A two-bladed folding propeller holds each blade on an upright pin, 25 mm either side of the rotor's axis, and the pins need a member across their upper ends so that they aren't loaded on one side only. Each pin ends in a 7.98 mm spigot, 2.7 mm long, above a shoulder, with an M5 thread in its end; at full speed a blade pulls outward with 2.7 kN, of which slightly more than half, 1.4 kN, comes to this piece. Below it four M3 cap screws, 5.5 mm across the head and 10.5 mm from the axis at 45° to the pins' line, must stay reachable from above with the propeller assembled; yearly need is 600.

The two blades pull against each other, so the piece is a tie in plain tension and can be flat: 3 mm 6061 sheet, slightly thicker than the spigots are long, so that the pins' screws clamp it on the shoulders. It is laser-cut, but the two 8 mm seats are reamed in a jig, because a difference in radius between the blades would shake the rotor.

The ends are rounded to 10 mm radius about the pins. Across an eye that leaves 12 x 3 mm of metal, or 39 MPa at 1.4 kN. The middle widens to 35 mm to make room for four 6.5 mm holes, through which the hub screws and their key pass. The propeller can then be built and balanced on the bench and fitted whole.

The model, in OpenSCAD:

```openscad
// Upper yoke.

$fn = 96;

HUB_SCREWS = [for (a = [45, 135, 225, 315]) 10.5 * [cos(a), sin(a)]];
PIVOT_R = 25;
YOKE_T = 3;
YOKE_END_R = 10;
YOKE_MID_R = 17.5;
HUB_KEY_HOLE = 6.5;
PIVOT_SEATS = [10, 8];
YOKE_PINS = [[PIVOT_R, 0], [-PIVOT_R, 0]];
eps = 0.01;

module yoke_outline() {
    hull() {
        circle(YOKE_MID_R);
        for (p = YOKE_PINS)
            translate(p) circle(YOKE_END_R);
    }
}

module hole(r) {
    translate([0, 0, -eps]) cylinder(r = r, h = YOKE_T + 2 * eps);
}

module yoke() {
    difference() {
        linear_extrude(YOKE_T) yoke_outline();
        for (p = YOKE_PINS)
            translate(p) hole(PIVOT_SEATS[1] / 2);
        for (p = HUB_SCREWS)
            translate(p) hole(HUB_KEY_HOLE / 2);  // the hub screws and their key pass here
    }
}

yoke();
```
